A sewer crawler has an accessory socket and a gas filling valve side by side in its flat aluminium deck, both flush or sunk, and this part closes them off during a run in sewage under up to 10 m of water. Measured from the port's centre, an O-ring of 29.5 x 1.5 mm lies in a groove of the deck between 29 and 33 mm diameter, two M3 threads stand 19.5 mm to the left and right, and the counterbores of other deck screws begin 24.2 mm out on the same sides. A cable lies across the place with its underside 5.2 mm above the deck and must not catch; 300 are needed a year.

Water at 1 bar presses on the 33 mm circle with about 86 N, and it presses the cover onto its seal, so strength is no issue. What matters is a flat underside over the O-ring and a low, smooth top.

I mill it from aluminium 6061-T6 plate and hard anodise it, which matches the deck. The plate is 45 mm square, which covers both screws and stays 1.7 mm clear of the neighbouring counterbores. Its rim is 2.5 mm thick.

From there a shallow cone rises to 4.8 mm in the middle. Its slope of about 11° offers the cable no step, and it stays under the 5.2 mm limit. Spot faces of 6.5 mm are cut into the cone down to the rim's level, so button heads sit flat and end below the top. The upper edge is chamfered 0.6 mm.

The model, in CadQuery:

```python
"""Port cover."""

import cadquery as cq

PORT_COVER = 45
PORT_SCREW_X = 19.5
CLEAR = {2: 2.4, 2.5: 2.9, 3: 3.4, 4: 4.5, 5: 5.5}

half = PORT_COVER / 2

dome = (
    cq.Workplane("XZ")
    .polyline([(0, 2.5), (half - 0.7, 2.5), (10, 4.8), (0, 4.8)])
    .close()
    .revolve(360, (0, 0), (0, 1))
)

cover = (
    cq.Workplane("XY")
    .rect(PORT_COVER, PORT_COVER)
    .extrude(2.5)
    .edges("|Z")
    .fillet(4)
    .faces(">Z")
    .edges()
    .chamfer(0.6)
    .union(dome)
)

cover = cover.faces(">Z").workplane(origin=(0, 0, 4.8)).hole(3.5, 0.5)
cover = (
    cover.faces(">Z")
    .workplane(origin=(0, 0, 4.8))
    .pushPoints([(k * PORT_SCREW_X, 0) for k in (-1, 1)])
    .cboreHole(CLEAR[3], 6.5, 2.3)
)

result = cover
```
